- Closes the left side of a drone's electronics bay and gives the aircraft its colour. One is fitted and one of another colour goes in the box: 6,000 a year.
- Must come off and go on without tools.
- Datum: centre of the belly's underside; x outward to the left, y to the nose, z up, in mm.
- Three posts, 4 mm in diameter, stand at (12, 23.8), (12, -23.8) and (10, -74.5), from z = 7.5 to 27.5. On the last, a 6.2 mm sleeve covers z = 13 to 24.3.
- Circuit boards reach x = 21.3 near y = 0, between z = 11 and 19.
- Motor leads pass out near y = 15 and y = -17, up to z = 12.3.
- A video sender needs air at z = 14.5 to 16.5, from y = -33 to -63.
- Propellers of 44.5 mm radius turn about (67.3, 30) and (66.6, -68.4), at z = 19 to 25.
- The bay's floor is at z = 7.5, and ahead of y = 27 at z = 2. From y = 24 to 27 the upper floor reaches out only to x = 14.8. The top plate's underside is at z = 27.5.
- A camera cheek stands from y = 41.8 forward, out to x = 16.
- Signal leads pass outside the front and middle posts, out to x = 17.7, between z = 19 and 22.

Tool-free fitting points to clips on the posts that are already there. Polycarbonate is tough and springy enough, and is moulded in either colour.

Five forks do the holding: two on each of the front and middle posts, and one on the tail post, at z = 12, just under the sleeve. Each has a 4 mm round seat behind a 3.4 mm throat, so its prongs spread by 0.3 mm a side. Slits free the prongs back to the wall, which makes them long enough to bend, and the rib between the slits stops the post.

The wall follows the room available. It is 1.8 mm thick measured along x, and less square to its slanted faces: about 1.2 mm at the step between y = -65 and -68. It bulges to x = 24.4 around the boards, between the two propeller discs, and draws in beside each disc.

The lower edge rises to z = 14 over the motor leads. Further back it rises to 18.5, from y = -38 to -62.5, and opens most of the sender's length to the air.

The model, in build123d:

```python
"""Left panel. Here x points to the right, so the panel lies at negative x."""

import functools
from build123d import *

PLATE = 2
ARM = 3.5
BAY = 20
ARM_TOP = PLATE + ARM
DECK = ARM_TOP + PLATE
CEILING = DECK + BAY
FRONT_POST, MIDDLE_POST, TAIL_POST = (12, 23.8), (12, -23.8), (10, -74.5)
POST_D = 4
PANEL_WALL = 1.8
PANEL_LEVELS = (0, 9, 21.5, 28)
PANEL_ROWS = [(43, 16.8, 16.9, 16.5, 16), (30, 16.8, 18.4, 18.5, 16), (21, 16.8, 19.4, 20.3, 16), (9, 24, 24.4, 23.4, 20.2), (-13, 24, 24.4, 23.4, 20.2),
              (-25, 16, 16.4, 20.6, 16), (-33, 17.5, 19.2, 19.5, 16), (-65, 19, 19.6, 19, 16), (-68, 15.6, 16, 16.6, 15.6), (-79, 12.8, 13.6, 14.9, 14.6)]
PANEL = [(33, CEILING, 1), (41.3, 12, 2), (41.3, PLATE + 0.2, 1.5), (25.5, PLATE + 0.2, 0.6), (25.5, DECK, 0.5), (19.8, DECK, 0.6), (18.5, 14, 1.5), (12, 14, 4),
         (7, 11, 4), (-9, 11, 4), (-14, 14, 4), (-20, 14, 2), (-21, 10.5, 2), (-24.5, DECK, 1), (-29.5, DECK, 1), (-38, 18.5, 4), (-62.5, 18.5, 2),
         (-70.5, DECK, 1), (-78, DECK + 1, 1.5), (-78, 15, 2), (-74, 21.5, 2), (-74.3, 26.3, 0.6), (-71, 25.5, 1.5), (-67.5, CEILING, 1), (-64.5, CEILING, 0.5),
         (-63, CEILING - 1.5, 0.5), (-29.5, CEILING - 1.5, 0.5), (-27.5, CEILING, 0.5)]
CLIP_Z, CLIP_WIDTH, CLIP_H, CLIP_PAST, CLIP_MOUTH, CLIP_SLIT, CLIP_DRAFT = (12, 25.3), 6.1, 1.2, 1.9, 3.4, 1, 0.7


def outline(corners, plane=Plane.XY):
    """A sketch through rounded corners, facing the way its plane does."""
    area = sum(a[0] * b[1] - b[0] * a[1] for a, b in zip(corners, corners[1:] + corners[:1]))
    with BuildSketch(plane) as sketch:
        Polygon(*[(x, y) for x, y, _ in (corners if area > 0 else corners[::-1])], align=None)
        for x, y, radius in corners:
            if radius:
                fillet(sketch.vertices().sort_by_distance((x, y, 0))[0], radius)
    return sketch.sketch


FORKS = [(FRONT_POST, CLIP_Z), (MIDDLE_POST, CLIP_Z), (TAIL_POST, CLIP_Z[:1])]


def panel_skin(outer, inner, rows=PANEL_ROWS, levels=PANEL_LEVELS):
    """What lies between two depths under the right panel's faceted outside."""
    with BuildPart() as skin:
        for y, *reach in rows:
            side = list(zip(reach, levels))
            with BuildSketch(Plane.XZ.offset(-y)):
                Polygon(*[(x - outer, z) for x, z in side], *[(x - inner, z) for x, z in reversed(side)], align=None)
        loft(ruled=True)
    return skin.part


@functools.cache
def make_right_panel():
    widest = max(row[2] for row in PANEL_ROWS)
    with BuildPart() as clips:  # five forks that snap onto the standoffs; their round seats let go under a firm pull
        for (x, y), levels in FORKS:
            with BuildSketch(Plane.YZ.offset(x - CLIP_PAST)), Locations(*[(y, z) for z in levels]):
                Rectangle(CLIP_WIDTH, CLIP_H)
            extrude(amount=widest - x, taper=-CLIP_DRAFT)
            with BuildSketch(), Locations((x, y)):
                Circle(POST_D / 2)
                Polygon((0, CLIP_MOUTH / 2), (-1.3, CLIP_MOUTH / 2), (-CLIP_PAST - 0.1, POST_D / 2 + 0.1), (-CLIP_PAST - 0.1, -POST_D / 2 - 0.1),
                        (-1.3, -CLIP_MOUTH / 2), (0, -CLIP_MOUTH / 2), align=None)
                with GridLocations(1, CLIP_MOUTH - CLIP_SLIT, 1, 2):  # slits free the prongs back to the wall; the rib between them is the stop
                    Trapezoid(CLIP_SLIT, widest - x, 90 - CLIP_DRAFT, rotation=-90, align=(Align.CENTER, Align.MIN))
            extrude(amount=CEILING, mode=Mode.SUBTRACT)
        add(panel_skin(PANEL_WALL / 3, widest), mode=Mode.INTERSECT)
    with BuildPart() as panel:
        add(panel_skin(0, PANEL_WALL))
        extrude(outline(PANEL, Plane.YZ), 2 * widest, mode=Mode.INTERSECT)
        add(clips.part)
    return panel.part


with BuildPart() as panel:
    add(mirror(make_right_panel(), Plane.YZ, mode=Mode.PRIVATE))

result = panel.part
```
